- This box houses a robot's gripper valves on the left face of its vertical arm, a profile 100 mm deep with a 4 mm wall.
- Datum: the middle of that face, at the box's mid-height.
- Contents: two valve stacks and three 10 mm clamps, 312 mm in all, on an upright 350 mm rail; they stand 66 mm off the arm. Also a circuit board of 250 x 64 mm.
- A drag chain ends on top, 74.5 mm forward and 42 mm out, with two M5 screws 53 mm apart fore and aft.
- Tubes leave below through a duct 46 mm wide and 28 mm deep, centred on the arm.
- Motor leads enter the arm through a 25 mm hole, 21 mm back and 160 mm up.
- The arm accelerates at 15 m/s²; valves are changed on site.
- 150 a year.

Everything here moves with the arm, so the box is 2 mm 5052 aluminium, laser-cut, bent and powder-coated. With about 2.5 kg inside, 1.4 kg of box and lid, and up to 1 kg of chain and leads on top, the hardest start asks 4.9 x 24.8 = 122 N of its screws, which is little.

Height follows from the rail: 420 mm leaves 33 mm inside the walls at each end for leads to turn. The box is 204 mm wide, so the board can stand against the front wall beside the stacks. That wall is 82 mm high to hold the board's 64 mm.

The rear wall is only 26 mm high. With the lid off, a hand reaches the valves from the side as well as from outside.

The top has a 26 x 60 mm opening between the chain's two screws, and the bottom has a 44 x 19 mm opening inside the duct's outline. Holes for pressed-in nuts take lid and chain, since no one can hold loose nuts inside a full box.

The model, in CadQuery:

```python
"""Valve box. The origin lies on the arm's face, 21 mm forward of the brief's datum; x points forward, y up and z away from the arm."""

import cadquery as cq

SADDLE_STEP = 143
BOX_W, BOX_H, BOX_DEPTH, BOX_BEVEL, BOX_Y = 204, 420, 82, 26, -21
BOX_T = 2
DUCT_W = 46
DUCT_H = 28
Z_CHAIN_H, Z_CHAIN_R = 35, 100
CLEAR = {4: 4.5}
CLINCH = {4: (5.4, 7.9), 5: (6.4, 8.7)}  # shank, body

PORT_X = BOX_Y - SADDLE_STEP + Z_CHAIN_H / 2 + 2 * Z_CHAIN_R  # middle of the chain's moving end
PORT_Z = 42
PORT_HOLES = [(PORT_X + s * (Z_CHAIN_H / 2 + 9), PORT_Z) for s in (-1, 1)]
RAIL_L = 350
RAIL_HOLES = [(-10, s * (RAIL_L / 2 - 10)) for s in (-1, 1)]
BOX_HOLES = [(BOX_Y + s * 26, y) for s in (-1, 1) for y in (-192, 192)]
BOX_PASS, PASS_D = (-42, 160), 25  # the motor leads enter the arm here
STRIP_L, STRIP_W = 250, 64
STRIP_Y, STRIP_Z = -25, 44
STRIP_HOLES = [
    (STRIP_Y + i * (STRIP_L - 80) / 2, STRIP_Z + j * (STRIP_W - 9) / 2) for j in (-1, 1) for i in (-1, 1)
] + [(STRIP_Y + i * 56 / 2, STRIP_Z - (STRIP_W - 9) / 2) for i in (-1, 1)]


def channel(plane, size, t, left, right, length):
    """A bent sheet with a wall on each side and an inside radius of one thickness."""
    a = size / 2
    return (
        cq.Workplane(plane)
        .moveTo(-a, left)
        .lineTo(-a, 2 * t)
        .tangentArcPoint((-a + 2 * t, 0), relative=False)
        .lineTo(a - 2 * t, 0)
        .tangentArcPoint((a, 2 * t), relative=False)
        .lineTo(a, right)
        .lineTo(a - t, right)
        .lineTo(a - t, 2 * t)
        .tangentArcPoint((a - 2 * t, t), relative=False)
        .lineTo(-a + 2 * t, t)
        .tangentArcPoint((-a + t, 2 * t), relative=False)
        .lineTo(-a + t, left)
        .close()
        .extrude(length / 2, both=True)
    )


def window(w, h, radius, x, y, z):
    """A cutter for a rounded opening in an end wall."""
    return cq.Workplane("XY").box(w, 2 * BOX_T, h).edges("|Y").fillet(radius).translate((x, y, z))


def drill(plane, origin, places, d):
    """Cutters one sheet thickness long."""
    return cq.Workplane(plane, origin=origin).pushPoints(places).circle(d / 2).extrude(BOX_T)


def make_valve_box():
    bevel = (
        cq.Workplane("XZ")
        .polyline([(-BOX_W / 2, BOX_DEPTH), (-BOX_W / 2, BOX_DEPTH - BOX_BEVEL), (BOX_BEVEL - BOX_W / 2, BOX_DEPTH)])
        .close()
        .extrude(BOX_H, both=True)
    )
    left, right = (-BOX_W / 2, 0, 0), (BOX_W / 2 - BOX_T, 0, 0)
    return (
        channel("XZ", BOX_W, BOX_T, 26, BOX_DEPTH, BOX_H - 4 * BOX_T)
        .union(channel("YZ", BOX_H, BOX_T, BOX_DEPTH, BOX_DEPTH, BOX_W - 4 * BOX_T))
        .cut(bevel)
        .cut(window(26, 60, 3, PORT_X, BOX_H / 2, PORT_Z))
        .cut(window(DUCT_W - 2, DUCT_H - 9, 2, BOX_Y, -BOX_H / 2, (DUCT_H + 7) / 2))
        .cut(drill("XZ", (0, BOX_H / 2, 0), PORT_HOLES, CLINCH[5][0]))
        .cut(drill("YZ", right, [(y, BOX_DEPTH - 12) for y in (-192, 192)], CLINCH[4][0]))
        .cut(drill("YZ", left, [(y, 16) for y in (-192, 192)], CLINCH[4][0]))
        .cut(drill("XY", (0, 0, 0), BOX_HOLES + RAIL_HOLES, CLEAR[4]))
        .cut(drill("XY", (0, 0, 0), [BOX_PASS], PASS_D))
        .cut(drill("YZ", right, STRIP_HOLES, 4.2))
    )


result = make_valve_box()
```
